An intercom housing is screwed to the back of the robot's round mast, 120 mm in diameter. Rain running down the mast must not get behind it.

Datum: the centre of the mast's cable hole, 25 mm wide. The housing's curved back, 124 mm in diameter, stands 2 mm off the mast. From -17 to 109 mm in height it is 68 mm wide; above and below, from -93 to 134, it is 50 mm wide. It is open inside in two joined windows: 48 mm wide from -9 to 101, and 34 mm wide from -69 to -5. At -81 and 119, on the centre line, 9 mm bosses for the screws touch the mast.

Outdoors, -10 to 40 °C. 100 a year.

The bosses hold a 2 mm gap, so a 3 mm foam is squeezed by a third. Closed-cell EPDM suits the weather and bends easily to a 60 mm radius. I cut it flat by laser from self-adhesive sheet and curve it to fit, which saves a moulded shape.

The outline follows the housing. It spans 32° to each side of the centre line over the wide part and 23° over the narrow part, and stays 1 mm inside the housing's upper and lower ends.

The windows are matched at 23° and 16°. That leaves sealing bands of about 9 mm beside the wide window and 7 mm beside the narrow one. The cable hole opens into the windows, inside the sealed line. Round each boss is an opening about 10 mm square, so the foam cannot be trapped under it and spoil the gap.

The part in FreeCAD (millimetres):

```python
"""Pod gasket, curved as fitted. The origin lies on the mast's axis at floor level, with z up and the robot's back to +y; the cable hole's centre is at y = 60, z = 835."""

import math
import FreeCAD as App
import Part
from FreeCAD import Vector

MAST_D = 120
POD_SCREWS_Z = (754, 954)


def wedge(radius, start, end, foot, top):
    """A slice of a cylinder round the mast's axis, between two angles from +y."""
    piece = Part.makeCylinder(radius, top - foot, Vector(0, 0, foot), Vector(0, 0, 1), end - start)
    return piece.rotated(Vector(0, 0, 0), Vector(0, 0, 1), 90 + start)


POD_GASKET_T, SADDLE_D = 3, MAST_D + 4
POD_WINDOWS = [(24, 826, 936), (17, 766, 830)]  # in the saddle: half width, foot, top
POD_GASKET = [(32, 819, 943), (23, 743, 968)]  # half angle round the mast, foot, top
POD_GASKET_OPENINGS = [*((round(math.degrees(math.asin(2 * half / SADDLE_D))), *span) for half, *span in POD_WINDOWS), *((5, z - 5, z + 5) for z in POD_SCREWS_Z)]

(wide, wide_foot, wide_top), (narrow, low, high) = POD_GASKET

# the full height at the full width, hollowed to the mast
gasket = wedge(MAST_D / 2 + POD_GASKET_T, -wide, wide, low, high)
gasket = gasket.cut(Part.makeCylinder(MAST_D / 2, high - low + 2, Vector(0, 0, low - 1)))

# the four corners, where only the narrow patch remains
CUT_R = MAST_D / 2 + POD_GASKET_T + 5
for foot, top in ((low - 1, wide_foot), (wide_top, high + 1)):
    for start, end in ((-wide - 2, -narrow), (narrow, wide + 2)):
        gasket = gasket.cut(wedge(CUT_R, start, end, foot, top))

for half, foot, top in POD_GASKET_OPENINGS:
    gasket = gasket.cut(wedge(CUT_R, -half, half, foot, top))

result = gasket
Part.show(result)
```
